Fumes from a chemical cupboard rise through a shaft in the corner of a polypropylene wet bench and must pass sideways into the exhaust plenum next to it. The part is the wall between the two: it closes the 90 mm between the shaft's front plate and the bench's back wall, from the deck up to the ceiling 870 mm above, and the plenum lies against it from 190 to 485 mm above the deck. The shaft is 60 x 90 mm inside, and draws on the cupboard through a 40 x 70 mm hole in the deck. The plenum draws 840 m³/h through 0.047 m² of openings in all, about 5 m/s, and some 90 m³/h of that should come from the cupboard; the air carries dilute ammonia, peroxide and acid, the wall bears no load to speak of, and 20 are needed a year.

90 m³/h at 5 m/s needs 90/3,600/5 = 0.005 m² of opening. Six slots, 60 x 15 mm with round ends, would give 6 x 852 = 5,110 mm².

That would not be enough, because the air must first pass the hole in the deck, which has only 2,710 mm² with its round corners. Hole and slots would share the suction and act as one opening of 1/√(1/2,710² + 1/5,110²) = 2,400 mm², which passes about 43 m³/h, less than half of the need. With a hole of the shaft's full 60 x 90 mm, the slots would still pass only 67 m³/h. The wall therefore has three windows, 60 x 75 mm with 4 mm corners, which have 13,460 mm².

The windows alone don't meet the need: with the 40 x 70 mm hole they pass only 48 m³/h. The deck's designer is therefore asked to enlarge the hole to the shaft's full 60 x 90 mm, which takes out the deck's corner. Hole and windows then act as 1/√(1/5,400² + 1/13,460²) = 5,010 mm², which passes the 90 m³/h. The model below leaves out the deck and its hole.

The windows stand one above the other, 95 mm apart from centre to centre. That leaves 20 mm bars between them and 15 mm of sheet at each side, so the strip stays whole for welding along both long edges. The row runs from 205 to 470 mm above the deck. It therefore opens only into the plenum, 15 mm clear of its floor and 15 mm below its roof. Windows above that roof would let fumes out into the room.

The wall itself is 90 x 870 mm of 10 mm polypropylene, which resists the fumes and welds to the neighbouring sheets. The windows are routed in the same setting as the outline, and their round corners suit the cutter.

The part in OpenSCAD (millimetres):

```openscad
// Column side. The column is the chemical cupboard's exhaust shaft: it is open below, and its windows lead into the plenum.

$fn = 96;

WALL = 10;  // polypropylene sheet
CORNER = 4;  // inside corner that the router leaves
HALF = 600;
INSIDE = HALF - WALL;
BASE = 60;  // skirt over the floor
TOP = BASE + 2000;
RIM = BASE + 885;
DECK = RIM - 55;
CEILING_Z = TOP - 300;
BACK_Y = 880;
PLENUM_Y = 780;
PLENUM_Z = 1070;
SHELF_Z = 1375;
COLUMN_X = -520;
CUPBOARD_VENT = [60, 75, 95, 3];  // windows by which the plenum draws on the column: width, height, pitch, count
PLENUM_FRONT = [COLUMN_X, INSIDE, PLENUM_Z, SHELF_Z];
COLUMN_SIDE = [PLENUM_Y + WALL, BACK_Y, DECK, CEILING_Z];

function middle(span) = [(span[0] + span[1]) / 2, (span[2] + span[3]) / 2];

function extent(span) = [span[1] - span[0], span[3] - span[2]];

// Moves a panel, drawn in the cabinet's coordinates, to lie about its own middle.
module own(span) {
    translate(-middle(span)) children();
}

module area(span) {
    translate(middle(span)) square(extent(span), center = true);
}

module window(width, height) {
    offset(r = CORNER) square([width - 2 * CORNER, height - 2 * CORNER], center = true);
}

width = CUPBOARD_VENT[0];
height = CUPBOARD_VENT[1];
pitch = CUPBOARD_VENT[2];
count = CUPBOARD_VENT[3];

linear_extrude(height = WALL)
    own(COLUMN_SIDE)
        difference() {
            area(COLUMN_SIDE);
            translate([middle(COLUMN_SIDE)[0], middle(PLENUM_FRONT)[1] + WALL / 2])  // midway between the plenum's floor and roof
                for (i = [0 : count - 1])
                    translate([0, (i - (count - 1) / 2) * pitch]) window(width, height);
        }
```
